A lens's iris ring moves 26 mm with focusing, while the fork that turns it stays with the camera. This pin joins them. Measure rearward from the ring's rear face, in mm.

The ring is 2.2 thick; the pin stands on radius 17.6, and a ball groove in the ring's rim has its floor on radius 19.15. Blades run close over the ring's front face. A fixed plate from 0.3 to 1.5 has a slot 3.1 wide, whose round end lies 1.4 from the pin's axis with the iris open. The pin must stop there.

The fork, 0.8 mm sheet with a slot 2.25 wide, meets the pin anywhere from 4 to 32 back, and pushes sideways with up to 0.4 N. Other levers begin at 37.5. Everything runs dry. 12,000 a year.

The fork needs a straight, smooth rod that does not rust, so the pin is headed from 2 mm wire in 304 stainless. It reaches 36 mm back from the ring (38.2 mm overall, with the tenon), which leaves 4 mm beyond the fork at its furthest and 1.5 mm to the other levers.

Bending is slight: 0.4 N × 32 mm = 13 N mm, or 16 MPa in the 2 mm shank and 75 MPa in the 1.2 mm tenon at its end.

A collar, 2.8 mm across and 1 mm long, seats the pin square on the ring. Its side also meets the slot's end when the iris is open.

A 2 mm hole through the ring would leave only 0.55 mm to the ball groove. So a 1.2 mm tenon goes through, which leaves 0.95 mm. Its end is riveted out to 1.8 mm in a countersink, flush with the front face, so that the blades pass over it.

CAD program (CadQuery, mm):

```python
"""Iris pin as riveted, its axis on z and its front end up; the ring's rear face lies at z = 46.1, and rearward is -z."""

import cadquery as cq

LEAD_IN = 0.4
DRIVE_Z = (46.1, 48.3)
ROD_D = 2
ROD_COLLAR = (2.8, 1)
TENON_D, ROD_SINK = 1.2, 0.3  # the pin stands on its collar and is riveted by a slim tenon, which leaves a wall to the ring's ball groove
IRIS_PIN_L = 36

foot = DRIVE_Z[0] - IRIS_PIN_L

result = (
    cq.Workplane("XZ")
    .polyline([
        (0, foot),
        (ROD_D / 2 - LEAD_IN, foot),
        (ROD_D / 2, foot + LEAD_IN),
        (ROD_D / 2, DRIVE_Z[0] - ROD_COLLAR[1]),
        (ROD_COLLAR[0] / 2, DRIVE_Z[0] - ROD_COLLAR[1]),
        (ROD_COLLAR[0] / 2, DRIVE_Z[0]),
        (TENON_D / 2, DRIVE_Z[0]),
        (TENON_D / 2, DRIVE_Z[1] - ROD_SINK),
        (TENON_D / 2 + ROD_SINK, DRIVE_Z[1]),
        (0, DRIVE_Z[1]),
    ])
    .close()
    .revolve(360, (0, 0, 0), (0, 1, 0))
)
```
